In a robot's counterbalance this part links a piston to the eye that pulls on the moving link; it is always in tension, up to 41 kN, and travels 263 mm with every full swing. Piston and eye both have M24 threads 37 mm deep, and their faces stand 404 mm apart. In between it slides through a bronze guide of 40.03 mm bore, a polyurethane seal and a wiper, with oil on one side and foam dust on the other. It must run for years without leaking. The yearly number is 400.

Leakage is decided by the surface, strength by the thinnest neck. I turn the rod from 42CrMo4 on a centre, grind it to 39.93 mm and hard-chrome it by 12 µm. That gives about 39.95 mm, or 0.08 mm of play in the guide, and a skin that dust under the wiper does not score easily.

Each end has an M24 thread, 32 mm long with its undercut. The undercut, 19.6 mm across and 6 mm long, lets piston and eye screw right up to the 40 mm shoulders, which set the 404 mm. It is also the weakest section: 41,000 / 302 mm² = 136 MPa, modest for this steel even with the load coming and going.

Buckling does not arise, since the rod only pulls. Its diameter therefore follows the guide, and it stays solid and plain between the shoulders, with no step for the seal to cross.

CAD program (build123d, mm):

```python
"""Piston rod."""

import math
from build123d import *

STOCK = 3  # left on castings for machining
LEAD_IN = 0.8
PITCH = {3: 0.5, 4: 0.7, 5: 0.8, 6: 1, 8: 1.25, 10: 1.5, 12: 1.75, 14: 1.5, 16: 2, 18: 1.5, 20: 2.5, 24: 3}
ROD_D = 40
ROD_L = 404
ROD_GROUND = ROD_D - 0.07  # before its chrome
CENTRE = ((0, 0),)
CUT = Mode.SUBTRACT
ASIDE = Mode.PRIVATE


def outline(points, r=0, at=Plane.XY):
    """A polygon; a corner is rounded by its third number, or else by r."""
    flat = [p[:2] for p in points]
    turning = sum(a[0] * b[1] - a[1] * b[0] for a, b in zip(flat, flat[1:] + flat[:1]))
    with BuildSketch(at) as sketch:
        Polygon(*(flat if turning > 0 else flat[::-1]), align=None)
        for p in points:
            if radius := p[2] if len(p) > 2 else r:
                fillet(sketch.vertices().sort_by_distance((*p[:2], 0))[0], radius)
    return sketch.sketch


def oblong(w, h, r=0, at=Plane.XY, spots=CENTRE):
    with BuildSketch(at) as sketch:
        with Locations(*spots):
            RectangleRounded(w, h, r) if r else Rectangle(w, h)
    return sketch.sketch


def discs(d, at=Plane.XY, spots=CENTRE):
    with BuildSketch(at) as sketch:
        with Locations(*spots):
            Circle(d / 2)
    return sketch.sketch


def arc_slot(r, start, sweep, width, at=Plane.XY):
    with BuildSketch(at) as sketch:
        with BuildLine(mode=ASIDE) as path:
            CenterArc((0, 0), r, start, sweep)
        SlotArc(path.edges()[0], width)
    return sketch.sketch


def turned(profile, at=Plane.XY, mode=Mode.ADD):
    """Revolves (radius, height) corners about the plane's normal."""
    side = Plane(at.origin, x_dir=at.x_dir, z_dir=-at.y_dir)
    return revolve(outline(profile, at=side), Axis(at.origin, at.z_dir), mode=mode)


def rod(d, z0, z1, at=Plane.XY, spots=CENTRE, mode=Mode.ADD, taper=0):
    return extrude(discs(d, at.offset(z0), spots), z1 - z0, taper=taper, mode=mode)


def stepped(outside, inside=(), edge=0.5):
    """The profile of a turned piece from its (diameter, from, to) steps, bottom to top, with every outer corner chamfered that has room for it."""
    inside = inside or [(0, outside[0][1], outside[-1][2])]
    points = [(d / 2, z) for d, *ends in outside for z in ends] + [(d / 2, z) for d, *ends in inside for z in ends][::-1]
    profile = []
    for a, b, c in zip(points[-1:] + points, points, points[1:] + points[:1]):
        u, v = Vector(*b) - Vector(*a), Vector(*c) - Vector(*b)
        if b[0] and u.cross(v).Z > 0 and min(u.length, v.length) > 3 * edge:
            profile += [tuple(Vector(*b) - u.normalized() * edge)[:2], tuple(Vector(*b) + v.normalized() * edge)[:2]]
        else:
            profile.append(b)
    return profile


def pilot_of(f):
    """Diameter and depth of the drill that goes before a tap or a reamer."""
    return (round(f.d - PITCH[f.d] + 0.01, 1), f.depth + 2 * PITCH[f.d]) if f.kind == "tap" else (round(f.d, 1) - 0.25, f.depth + 1.5)


def cutter(f):
    """What one feature takes away, about its own origin."""
    with BuildPart() as tool:
        if f.kind == "flat":
            extrude(oblong(*f.d, f.more), -f.depth)
        elif f.kind == "key":
            with BuildSketch():
                SlotOverall(*f.d)
            extrude(amount=-f.depth)
        elif f.kind in ("under", "track"):
            extrude(arc_slot(*f.more, f.d), -f.depth)
        elif f.kind == "slope":
            extrude(outline([(0, 0), (f.depth * math.tan(math.radians(f.more)), -f.depth), (f.depth, -f.depth), (f.depth, 0)], at=Plane.YZ), f.d / 2, both=True)
        elif f.kind == "groove":
            turned([((f.d + side * f.more) / 2, z) for side, z in ((-1, 0), (1, 0), (1, -f.depth), (-1, -f.depth))])
        elif f.kind == "spigot":
            turned([(f.d / 2 - LEAD_IN, 0), (f.more / 2, 0), (f.more / 2, -f.depth), (f.d / 2, -f.depth), (f.d / 2, -STOCK - 1 - LEAD_IN), (f.d / 2 - LEAD_IN, -STOCK - 1)])
        elif f.kind == "countersink":
            turned([(0, 0), (f.d / 2, 0), (0, -f.d / 2)])
        elif f.kind in ("face", "sink", "deep"):
            rod(f.d, -f.depth, 0)
        elif f.kind == "seat":
            turned([(0, 0), (f.d / 2 + LEAD_IN, 0), (f.d / 2, -LEAD_IN), (f.d / 2, -f.depth), (0, -f.depth)])
        else:
            d, deep = (f.d, f.depth) if f.kind == "drill" else pilot_of(f)
            step = [(d / 2, -f.depth), (d / 2, -deep)] * (f.kind != "drill")
            turned([(0, 0), (f.d / 2, 0), (f.d / 2, -f.depth), *step, (0, -deep - 0.3 * d)])
    return tool.part


def machine(features):
    add([f.at.location * Pos(*spot) * tool for f in features for tool in [cutter(f)] for spot in f.spots], mode=CUT, clean=False)


ROD_THREAD, ROD_THREAD_L = 24, 32
PISTON_ROD = stepped([(ROD_THREAD, -ROD_THREAD_L, -6), (19.6, -6, 0), (ROD_GROUND, 0, ROD_L), (19.6, ROD_L, ROD_L + 6), (ROD_THREAD, ROD_L + 6, ROD_L + ROD_THREAD_L)], edge=1.5)
profile = PISTON_ROD
features = ()

with BuildPart() as piece:
    turned(profile)
    machine(features)

result = piece.part
```
